- Magnetises one pole of a two-phase motor; four in series make a phase. Datum: the motor's axis and the middle of the stack.
- Pole with its plastic cover: 10.7 mm wide, 37.4 mm long, edges rounded 1 mm. The iron leaves 27 to 38.5 mm from the axis, less the lining. At both ends of the stack a plastic lip reaches out to 28.35 mm from the axis.
- The neighbouring poles are 45° away. The slots between them open to the bore by only 2.5 mm, and every pole must be filled.
- Both ends finish on 1.2 mm pins, 35.2 mm from the axis along the pole and 11.5 mm to either side, about 4.6 mm above the stack at one end.
- Current 5 A continuous, needing 165 ampere-turns; at most 0.13 Ω cold.
- Copper may reach 130 °C; the iron takes the heat.
- 240,000 a year.

165 ampere-turns at 5 A means 33 turns. In 0.8 mm copper they take 3.5 m of wire: 0.0172 × 3.5 / 0.503 = 0.12 Ω, inside the limit.

The slot is closed except for a narrow opening, so the coil is wound in place by a needle. Four layers of eight turns, plus one turn to bring the wire back to its pins, run in and out along the pole at a pitch of 0.87 mm. The wire mostly moves on a quarter pitch at each corner, which keeps the layers even.

With quarter steps alone, the innermost crossings at the end away from the pins would foul the lip: their centre would lie 28.54 mm from the axis, so the wire would reach in to 28.12 mm, 0.2 mm into the plastic. All crossings at that end therefore lie 0.25 mm farther from the axis, and the wire stays just clear of the lip, at 28.37 mm.

The first and third layers, which are wound inward, lie 0.25 mm farther out as a whole. If only their crossings moved, the tight corners would skew and neighbouring turns would cut up to about 0.1 mm into each other. The second and fourth layers move only at those crossings, as the coil's two ends leave no room outside them; there the wire moves on half a pitch at one corner and hardly at all at the other.

The finished coil reaches 8.8 mm from the pole's centreline. About 5.8 mm stays open between neighbours for the needle.

Each end goes one and a half times round its pin and is soldered there. Class 180 enamel leaves margin over 130 °C. Varnish fills the air between wire and lining, so heat reaches the iron.

The model, in FreeCAD:

```python
"""Coil. 33 turns, 3.5 m of class 180 enamelled wire, wound in place over both insulators and varnished: 0.12 ohm, and four make a phase."""

import math
import FreeCAD as App
import Part
from FreeCAD import Vector

STACK_L = 35
POLE_W = 8
LINER_ROOT = 1.35
CAP_T = 1.2
CAP_R = 1
POST_H = 4.2
TERMINAL_D = 1.2
TERMINAL_X = 35.2
TERMINAL_Y = 11.5
WIRE_D = 0.85
WIRE_PITCH = 0.87
LAYERS, LAYER_TURNS, COIL_OUTER = 4, 8, 35.5
LIP_SHIFT = 0.25  # outward, so that the innermost front crossings clear the insulator's lip
WRAP_QUARTERS = 6  # each coil end goes one and a half times round its terminal


def tan(degrees):
    return math.tan(math.radians(degrees))


CAP_W = POLE_W + 2 * LINER_ROOT
WRAP_R, END_BEND = (TERMINAL_D + WIRE_D) / 2, CAP_R + WIRE_D / 2
END_X, END_Z = TERMINAL_X + WRAP_R, STACK_L / 2 + POST_H + WIRE_D / 2  # a coil end on its way to the terminal


def coil_runs():
    """The straight runs of one coil in winding order, as (distance from the motor's axis, layer):
    down one slot, across the front, up the other slot, across the rear, and so on, in and out along the pole."""
    per_layer = 4 * LAYER_TURNS
    runs = [(END_X, 0)]
    for n in range(1, LAYERS * per_layer + 3):
        inward = per_layer - abs((n - 1) % (2 * per_layer) - per_layer) if n <= LAYERS * per_layer + 1 else -1
        layer = min(max(n - 2, 0) // per_layer, LAYERS - 1)
        shift = LIP_SHIFT if n % 4 == 1 or layer % 2 == 0 else 0  # all front crossings, and the whole of the layers wound inward
        runs.append((COIL_OUTER + shift - inward * WIRE_PITCH / 4, layer))
    return runs


def coil_end(side, leg):
    """From the leg of the winding at y = leg out to the terminal and round it, as (from, to, heading)."""
    pin, arm = Vector(TERMINAL_X, side * TERMINAL_Y, END_Z), Vector(WRAP_R, 0, 0)
    runs = [(Vector(END_X, leg + side * END_BEND, END_Z), pin + arm, Vector(0, side, 0))]
    for k in range(1, WRAP_QUARTERS + 1):
        turn = App.Rotation(Vector(0, 0, 1), side * 90 * k)
        point = pin + turn.multVec(arm) + Vector(0, 0, k * WIRE_PITCH / 4)
        runs.append((point, point, turn.multVec(Vector(0, side, 0))))
    return runs


def coil_straights():
    """The wire from terminal to terminal, as straight runs (from, to, heading) with a quarter turn between them; z = 0 is the middle of the stack."""
    runs, top = coil_runs(), END_Z - END_BEND
    radius = lambda n: END_BEND + runs[n][1] * WIRE_PITCH
    offset_of = lambda n: (1 if n % 4 in (0, 3) else -1) * ((CAP_W / 2 if n % 2 == 0 else STACK_L / 2 + CAP_T) - CAP_R + radius(n))
    straights = []
    for n, (x, _) in enumerate(runs):
        heading = -1 if n % 4 < 2 else 1
        start = offset_of(n - 1) + heading * radius(n - 1) if n else top
        end = offset_of(n + 1) - heading * radius(n) if n + 1 < len(runs) else top
        a, b = (Vector(x, offset_of(n), v) if n % 2 == 0 else Vector(x, v, offset_of(n)) for v in (start, end))
        straights.append((a, b, (b - a).normalize()))
    return [(b, a, -way) for a, b, way in coil_end(1, offset_of(0))[::-1]] + straights + coil_end(-1, offset_of(len(runs) - 1))


def bend(poles):
    """One smooth cubic curve through successive quarter turns, with two inner poles for each."""
    quarters = (len(poles) - 2) // 2
    curve = Part.BSplineCurve()
    curve.buildFromPolesMultsKnots(poles, [4] + [2] * (quarters - 1) + [4], [float(k) for k in range(quarters + 1)], False, 3)
    return curve.toShape()


straights = coil_straights()
way = []
poles = [straights[0][1]]
for (_, b, before), (c, d, after) in zip(straights, straights[1:]):
    handle = (c - b).dot(before) * 4 / 3 * tan(90 / 4)
    poles += [b + before * handle, c - after * handle]
    if c != d:
        way += [bend(poles + [c]), Part.LineSegment(c, d).toShape()]
        poles = [d]
way.append(bend(poles + [straights[-1][0]]))

profile = Part.Wire(Part.Circle(straights[0][0], straights[0][2], WIRE_D / 2).toShape())
coil = Part.Wire(way).makePipeShell([profile], True, False)

result = coil
Part.show(result)
```
